Cables run through a steel ring in each of two robot joints and rub on it as the joint swings through up to 276°; a lining must keep them off the steel and off the screws round it. With z = 0 at the tops of the screw heads and z pointing out of the joint, the ring's 88 mm bore runs from z −4 to −33 and is open behind. Six heads, 7 mm wide and 4 mm high, stand on a 104 mm circle inside a 112 mm opening. The cables form a ribbon of 35 × 9 mm that leaves midway between two heads. In one of the joints it must be anchored there, 47 mm from the axis, by a 4.8 mm cable tie. The lining must go in without tools and must not turn. Yearly need: 4000.

Acetal slides well against cable jackets and is springy enough to snap in, and 4000 a year suits a mould. The part is a sleeve with a 1.8 mm wall and a lip of 55.4 mm radius that lies over the screw heads. The edge where the ribbon bends out is rounded.

A barb stands 0.7 mm out behind the ring's far end. Passing the bore presses it in by 0.6 mm.

A hand couldn't push in a closed sleeve. On a 44 mm radius the 0.6 mm is a strain of 1.4%, and at 2700 MPa that means 37 MPa round the ring, over at least 3.4 mm of the sleeve's length: 2π × 37 × 3.4 × 1.8 = 1.4 kN of squeeze, and with the barb's 27° slope and a friction of 0.2 about 1.1 kN of push. So twelve slits run 25 mm up the sleeve from its rear end, and the fingers between them bend in. Each finger is 21 mm wide and slightly bowed, and the mould's draft thins it from 1.8 mm at the barb to 1.5 mm at its root. That gives it a second moment of area of about 12 mm⁴, and the barb lies 23 mm from its root: 3 × 2700 × 12 × 0.6 / 23³ = 4.8 N. For all twelve that is 58 N of squeeze and about 45 N of push, and the strain at the roots is 0.6%.

The slits widen from 1.5 mm to 2 mm at the rear, so that the mould's blades draw out. Their edges are rounded toward the cables, and even a 3 mm cable can't sink through them to the steel.

Ribs under the lip stand on both sides of two opposite screw heads, so the liner can't turn. Two slots in the lip, 18 mm to either side of the ribbon's middle, take the cable tie. They are 5.6 mm long for a 4.8 mm band. Both liners carry them, so one mould serves both joints.

The part in build123d (millimetres):

```python
"""Journal liner. It snaps into the support journal, with its lip on the screws' heads at z = 0, and keeps the harness off the steel.."""

import math
from build123d import *

DRAFT = 1.5
BEARING_61819 = (95, 120, 13)
CAP_HEAD = {3: 5.5, 4: 7, 5: 8.5}  # ISO 4762; the head is as high as the thread is thick
CHEEK_WALL = 9.5
JOURNAL_T = 4
JOURNAL_BORE = 88
JOURNAL_SCREW = 4
HUB_SUNK = 0.5
LINER_WALL, LINER_LIP_R, LINER_BARB, LINER_PLAY, LINER_RIB = 1.8, 55.4, 0.7, 0.1, (1, 2.5)  # its lip covers the journal's screws, and two ribs hold it to a head on each side
LINER_TIE_X, LINER_SLOT = -47, (5.6, 2.2, 18)  # a tie through two slots in the lip anchors the harness: their length, width and place
LINER_SLITS = (12, 25, 1.5, 2, 0.5)  # they part the sleeve into fingers, so that a hand can push the barb through: number, length, width at their ends and at the rear, rounding


def corners(long, wide, x=0):
    return [(x + i * long / 2, j * wide / 2) for i, j in ((-1, -1), (1, -1), (1, 1), (-1, 1))]


def outline(points, radius=0):
    """A face in XY through the corners (x, y) or (x, y, radius)."""
    face = Face(Wire.make_polygon([p[:2] for p in points]))
    for p in points:
        if r := p[2] if len(p) > 2 else radius:
            face = face.fillet_2d(r, [min(face.vertices(), key=lambda v: math.hypot(v.X - p[0], v.Y - p[1]))])
    return face


def pad(long, wide, radius, grow=0):
    return outline(corners(long + 2 * grow, wide + 2 * grow), max(radius + grow, 1))


def prism(plane, face, start, end):
    return Solid.extrude(plane.offset(start) * face, plane.z_dir * (end - start))


def drafted(plane, size, start, end, degrees=DRAFT, grow=0):
    """A rounded block (length, width, corner radius) that narrows from start to end."""
    lean = abs(end - start) * math.tan(math.radians(degrees))
    return Solid.make_loft([(plane.offset(h) * pad(*size, grow - k)).outer_wire() for h, k in ((start, 0), (end, lean))], ruled=True)


def moved(plane, u, v):
    return Plane(plane.from_local_coords((u, v, 0)), x_dir=plane.x_dir, z_dir=plane.z_dir)


def half(profile):
    return Plane.XZ * outline(profile)


JOURNAL_END = -CHEEK_WALL - 2 - HUB_SUNK - BEARING_61819[2]
LINER_Z = JOURNAL_T + JOURNAL_SCREW
LINER_R, LINER_BARB_AT = JOURNAL_BORE / 2 - LINER_PLAY, JOURNAL_END - LINER_Z - LINER_PLAY
LINER_WAIST = LINER_BARB_AT - 0.5

r, inner, tip, (thick, high), (long, wide, aside) = LINER_R, LINER_R - LINER_WALL, LINER_BARB_AT - 2.5, LINER_RIB, LINER_SLOT
head, lip = CAP_HEAD[JOURNAL_SCREW] / 2 + 0.4, LINER_LIP_R - 1

# A slit is a blade that stands on a bar in the sleeve's hollow; the fillet between them rounds the slit's edges toward the harness.
count, deep, narrow, broad, edge = LINER_SLITS
lean = 0.4 / (LINER_WALL - LINER_WAIST)  # the draft of the sleeve's inside
seat = Plane((inner - 0.07, 0, tip), x_dir=(lean, 0, 1), z_dir=(1, 0, -lean))
blade = prism(seat, outline([(-2, -broad / 2), (deep, -narrow / 2), (deep, narrow / 2), (-2, broad / 2)], edge), -1, 4)
bar = prism(seat, outline(corners(deep + 6, broad + 2 * edge + 0.2, deep / 2)), -3, 0)
slit = blade + bar
slit = slit.fillet(edge, new_edges(blade, bar, combined=slit))
with BuildPart() as liner:
    revolve(half([(LINER_LIP_R, 0), (LINER_LIP_R - 0.05, LINER_WALL, 1), (inner + 0.4, LINER_WALL, 3), (inner, LINER_WAIST), (inner + 0.05, tip, 0.8), (r - 0.3, tip),
                  (r + LINER_BARB, LINER_WAIST), (r + LINER_BARB, LINER_BARB_AT), (r, LINER_BARB_AT), (r, 0, 1)]), Axis.Z)
    add([prism(Plane.XY, outline([(i * head, j * (r - 0.8)), (i * (head + thick + 0.2), j * (r - 0.8)), (i * (head + thick), j * lip), (i * (head + 0.1), j * lip)]), -high, 0.5)
         for i in (1, -1) for j in (1, -1)])
    add([drafted(moved(Plane.XY, LINER_TIE_X, way * aside), (long, wide, 1), LINER_WALL, -0.01, 1) for way in (1, -1)], mode=Mode.SUBTRACT)
    add([slit.rotate(Axis.Z, 360 * (k + 0.5) / count) for k in range(count)], mode=Mode.SUBTRACT)

result = liner.part
```
